Inside a robot's forearm, three nested shafts drive the wrist. This is the middle one. Datum: its rear end, which a lip in the rear gear rests on; distances forward, in mm.
- Rear gear: bore 34 H7, from 0 to 16. Front gear: bore 34 H7, back face at 1,043. Both take 5 mm keys.
- Bearings with 35 mm bores: one at 19 to 29; two more at 874.2 to 895.2 and 933 to 954, the first of them held endwise by this shaft.
- A thrust bearing runs on the front end, at 1,062.8.
- Inner shaft, 17 mm: runs in needle bearings 23 outside and 12 long, two in each end, 1 and 81 deep.
- An outer tube with a 40 mm bore surrounds it from 30 to about 866.
- Torque 19 N m, 45 at peak, at up to 1,935 rpm.
- 1,500 a year.

It must fit between a 17 mm shaft and a 40 mm bore, so it is a tube: 36 outside and 21 inside, with 2 mm of air on either side. Drawn 42CrMo4 tube is sawn to length and machined only at its ends.

The ends step down. The bearing seats are ground to 35. The step up to 36 can't hold the front bearings by itself: it is 0.5 mm high, and the corners of these 6307 rings are rounded by 1.5, so they need a shoulder of 44. The step therefore lies at 869.2, 5 mm behind them, and a flat steel ring fills the gap, 35 inside, 44 outside and 5 thick. It is a loose piece, and goes on before the bearings. Its inner edges are broken by 0.2 at most, and the step's corner has an undercut 2 wide and 0.2 deep, so that the ring lies flat on the 0.3 mm of step that is left to it. The ring clears the outer tube's end by 3 mm. The gear seats are ground to 34.04, tight in the gears' bores, yet small enough for the bearings to slide over them. Both ends are bored 93 mm deep for the needle bearings, true to the outer seats.

Torque is no problem: 45 N m gives about 7 MPa in the 34/23 section. The thin spot is under each keyway, where 2.5 mm remains. Between bearings 861 mm apart the tube, carrying the inner shaft's weight, whirls at about 5,900 rpm, well above its 1,935.

CAD program (CadQuery, mm):

```python
"""J5 shaft."""

import cadquery as cq

DRILL_POINT = 0.3  # in diameters
KEY_WIDTH, KEY_HEIGHT, KEY_LENGTH, KEY_IN_SHAFT = 5, 5, 14, 3
KEY_FROM_END = 8.5
LEAD_IN = 0.8
GEAR_SEAT = 34.042
END_FLOAT = 0.2
FOREARM = 1280
FOREARM_JOINT = 224  # ahead of J3
MOTOR_SHOULDER = 16
REDUCER_FOOT = 58
REDUCER_PILOT_HIGH = 4
PINION_WIDTH = 12
J5_WHEEL_MOUTH = 3
ROLL_MITRE_BACK = 37  # from the cones' apex
NECK_BEARING_BORE = 35
NECK_RING_WIDTH = 5  # a loose piece between the shaft's step and the neck bearings, as their shoulder
NEEDLE_OD, NEEDLE_WIDTH = 23, 12
THRUST_BEARING_WIDTH = 4
CASE_LONG = 86
PLANE_GAP = 7
FOREARM_LONG = 764
CASE_TO_WRIST = FOREARM - FOREARM_JOINT + CASE_LONG
J5_SHAFT_BORE = 21
SHAFT_SPAN = (MOTOR_SHOULDER + PINION_WIDTH + PLANE_GAP + J5_WHEEL_MOUTH,
              CASE_TO_WRIST - ROLL_MITRE_BACK - THRUST_BEARING_WIDTH - END_FLOAT)  # from the wrist motors' face
NEEDLE_DEPTH, CUP_GRIP = 81, 0.025  # pressed in, with the gears on, each cup keeps 0.015 of play or more
NECK_LONG = FOREARM - FOREARM_JOINT - FOREARM_LONG - REDUCER_FOOT
NECK_STACK = NECK_LONG - REDUCER_PILOT_HIGH - END_FLOAT - (CASE_TO_WRIST - SHAFT_SPAN[1])
TUBE_OVERSIZE, TUBE_SEATS = 1, (33, NECK_STACK + NECK_RING_WIDTH)  # the tubes are ground to size at their ends only
J5_GEAR_SEATS = (17, 21)  # a step under the bearings' seats, so that the bearings pass over them
STEP_UNDERCUT = (2, 0.4)  # width, and depth on the diameter; it lets the neck ring lie flat on the step

length = SHAFT_SPAN[1] - SHAFT_SPAN[0]
d, bore = NECK_BEARING_BORE, J5_SHAFT_BORE
rear, front = TUBE_SEATS
mouth = LEAD_IN + (NEEDLE_OD - bore) / 2

# Diameters and heights, with both ends chamfered inside and out
profile = [
    (bore + 2 * mouth, 0),
    (GEAR_SEAT - 2 * LEAD_IN, 0),
    (GEAR_SEAT, LEAD_IN),
    (GEAR_SEAT, J5_GEAR_SEATS[0]),
    (d, J5_GEAR_SEATS[0]),
    (d, rear),
    (d + TUBE_OVERSIZE, rear),
    (d + TUBE_OVERSIZE, length - front),
    (d - STEP_UNDERCUT[1], length - front),
    (d - STEP_UNDERCUT[1], length - front + STEP_UNDERCUT[0]),
    (d, length - front + STEP_UNDERCUT[0]),
    (d, length - J5_GEAR_SEATS[1]),
    (GEAR_SEAT, length - J5_GEAR_SEATS[1]),
    (GEAR_SEAT, length - LEAD_IN),
    (GEAR_SEAT - 2 * LEAD_IN, length),
    (bore + 2 * mouth, length),
    (bore, length - mouth),
    (bore, mouth),
]
shaft = (
    cq.Workplane("XZ")
    .polyline([(diameter / 2, z) for diameter, z in profile])
    .close()
    .revolve(360, (0, 0, 0), (0, 1, 0))
)

# Keyways on the +x side
keyways = (
    cq.Workplane("YZ", origin=(round(GEAR_SEAT) / 2 - KEY_IN_SHAFT, 0, 0))
    .pushPoints([(0, KEY_FROM_END), (0, length - KEY_FROM_END)])
    .slot2D(KEY_LENGTH, KEY_WIDTH, 90)
    .extrude(KEY_HEIGHT)
)

# Drilled and reamed seats for the needle bearings
ream_d = NEEDLE_OD - CUP_GRIP
drill_d = round(ream_d) - 0.5
depth = NEEDLE_DEPTH + NEEDLE_WIDTH
needle_seat = (
    cq.Workplane("XZ")
    .polyline([
        (0, 0),
        (ream_d / 2, 0),
        (ream_d / 2, depth),
        (drill_d / 2, depth),
        (0, depth + DRILL_POINT * drill_d),
    ])
    .close()
    .revolve(360, (0, 0, 0), (0, 1, 0))
)
far_needle_seat = needle_seat.rotate((0, 0, 0), (1, 0, 0), 180).translate((0, 0, length))

result = shaft.cut(keyways).cut(needle_seat).cut(far_needle_seat)
```
